Four short axles join a stacker's fork carriage to the rollers that guide it in the mast, which makes 1,200 a year. The datum is the outer face of the carriage's 25 mm side plate, which has a 25 mm hole for each axle. The mast channel's web lies 83 out from it, and its flanges, 96 apart, begin 5 out. Each roller has a bore of 35 and a width of 25. Beyond it come a 2 mm shim, a side pad of 14.5 and 0.5 of play to the web. The pad is held by an M8 screw on the axis. A full load presses each roller with about 15.5 kN, square to the axle, and reverses only slightly in service.

Roller, shim, pad and play take 42 of the 83, so the roller's shoulder stands 41 from the plate and its middle 53.5. The bending moment at the plate is 15.5 kN × 53.5 mm = 0.83 kN m.

The axle is turned from S355, which welds well. Its foot is 60 in diameter with a bevel of 8 for the weld. Even the 44 core inside the bevel would see only 99 MPa alone. A spigot of 24.95 centres the axle in the plate. It is 22 long, 3 short of the far side, which leaves a recess for a second weld there.

Towards the roller the body tapers to 45, a shoulder for the inner ring. The seat is 35.02, a light press fit, and sees 15.5 kN × 12.5 mm / 4,209 mm³ = 46 MPa. The end is tapped M8, 18 deep.

The model, in build123d:

```python
"""Carriage stub."""

from build123d import *

CHANNEL_T = 12
INNER_X = 265
ROLLER_W = 25
ROLLER_BORE = 35
PAD_T = 14.5
PAD_PLAY = 0.5
PAD_SHIM_T = 2
STUB_SPIGOT = 25
ROLLER_PLATE_X = 170
ROLLER_PLATE_T = 25
HIGH = (Align.CENTER, Align.CENTER, Align.MAX)
PITCH = {3: 0.5, 4: 0.7, 5: 0.8, 6: 1, 8: 1.25, 10: 1.5, 12: 1.75, 16: 2, 20: 2.5}


def shape(corners, plane=Plane.XY):
    """A sketch through corners (u, v), or (u, v, radius) where they are rounded."""
    with BuildSketch(plane) as sketch:
        Polygon(*[c[:2] for c in corners], align=None)
        for u, v, radius in (c for c in corners if len(c) == 3):
            fillet(sketch.vertices().sort_by_distance((u, v, 0))[0], radius)
    return sketch.sketch


def half_section(corners):
    """The section of a turned piece about z: corners (diameter, z)."""
    return shape([(c[0] / 2, *c[1:]) for c in corners], Plane.XZ)


def blind_thread(d, depth):
    """A blind tapped hole, with its drill three pitches deeper."""
    Cylinder(d / 2, depth, align=HIGH, mode=Mode.SUBTRACT)
    Cylinder((d - PITCH[d]) / 2, depth + 3 * PITCH[d], align=HIGH, mode=Mode.SUBTRACT)


def roller_stub(reach, d, bevel, spigot):
    """z = 0 is the face that is welded, in a bevel with a fillet over it, and at the spigot's end; the guide roller sits beyond reach"""
    seat, end, pilot, shoulder = ROLLER_BORE + 0.02, reach + ROLLER_W, STUB_SPIGOT - 0.05, 45
    with BuildPart() as stub:
        revolve(half_section([(0, -spigot), (pilot - 2, -spigot), (pilot, 1 - spigot), (pilot, 0), (d - 2 * bevel, 0), (d, bevel), (d, reach - 3 - (d - shoulder) / 2), (shoulder, reach - 3),
                              (shoulder, reach), (seat, reach), (seat, end - 1), (seat - 2, end), (0, end)]), Axis.Z)
        with Locations((0, 0, end)):
            blind_thread(8, 18)
    return stub.part


GUIDE_W = ROLLER_W + PAD_SHIM_T + PAD_T + PAD_PLAY
CARRIAGE_STUB_FOOT = (60, 8)
CARRIAGE_STUB = INNER_X - CHANNEL_T - GUIDE_W - ROLLER_PLATE_X

result = roller_stub(CARRIAGE_STUB, *CARRIAGE_STUB_FOOT, ROLLER_PLATE_T - 3)
```
